Two identical plates, 200,000 a year, work side by side to grip a 20 x 5 mm steel bar and draw it along when a trigger is squeezed. Measured from the bar's centre line, a hardened pin, 6 mm in diameter and 16 mm long, pushes them 27 mm above it with 3 kN in all, while a 24.2 mm spring round the bar presses them back against two ribs, which stand 11.3 mm to either side and reach from 4 mm below to 5.5 mm above the line. The room is 26 mm wide and ends 15.7 mm below the line. They must lock on a bar that may be slippery, with a friction as low as 0.1, and let go as soon as the pin backs off.

A slotted plate grips when it tilts and frees itself when it stands square. The slot is 20.2 mm high, so the 4 mm plate bites at 2.6°, with its biting edges 4.9 mm apart along the bar. Pushed 27 mm off-centre, it locks from a friction of 4.9 / (2 × 27) = 0.09.

Each plate then bites with 1,500 × 27 / 4.9 = 8.3 kN, so it is 42CrMo4, hardened to about 52 HRC. It is stamped from strip, and the slot is shaved square for crisp edges.

The slot is 6 mm wide at its top and flares to about 10.5 mm before it closes in round lower corners, since the bite strains those most. The foot below it is as wide as the ears, 25.4 mm, and these ears rest on the ribs. Above them the plate narrows to pass between the ribs, and tapers to 13 mm at its top under the pin.

The model, in FreeCAD:

```python
"""Drive plate."""

import math

import FreeCAD as App
import Part
from FreeCAD import Vector

BAR_H = 20
BAR_T = 5
DRIVE_T, DRIVE_PLATE = 4, [(12.7, -15, 2), (12.7, 0, 2), (10, 4, 2), (10, 12, 2), (6.5, 30, 2)]
SLOT_H, SLOT_W, SLOT_R = BAR_H + 0.2, BAR_T + 1, 0.5  # shaved square
SLOT_TOP = (SLOT_W / 2, SLOT_H / 2, SLOT_R)
DRIVE_SLOT = [(3.7, -SLOT_H / 2, 2.2), (5.5, -7, 6), SLOT_TOP]  # each slot flares into round corners at its lower end, where the bite strains it most


def outline(points):
    """The face within an outline."""
    corners = [Vector(x, y, 0) for x, y, _ in points]
    arcs = []
    for i, (_, _, r) in enumerate(points):
        corner = corners[i]
        back = (corners[i - 1] - corner).normalize()
        ahead = (corners[(i + 1) % len(corners)] - corner).normalize()
        angle = back.getAngle(ahead) / 2
        reach = r / math.tan(angle)
        middle = corner + (back + ahead).normalize() * (r / math.sin(angle) - r)
        arcs.append((corner + back * reach, middle, corner + ahead * reach))
    edges = []
    for i, (start, middle, end) in enumerate(arcs):
        edges.append(Part.LineSegment(arcs[i - 1][2], start).toShape())
        edges.append(Part.Arc(start, middle, end).toShape())
    return Part.Face(Part.Wire(edges))


def plate_outline(half):
    return half + [(-x, y, r) for x, y, r in reversed(half)]


half = DRIVE_PLATE
slot = DRIVE_SLOT
t = DRIVE_T

plate = outline(plate_outline(half)).extrude(Vector(0, 0, t))
result = plate.cut(outline(plate_outline(slot)).extrude(Vector(0, 0, t)))
Part.show(result)
```
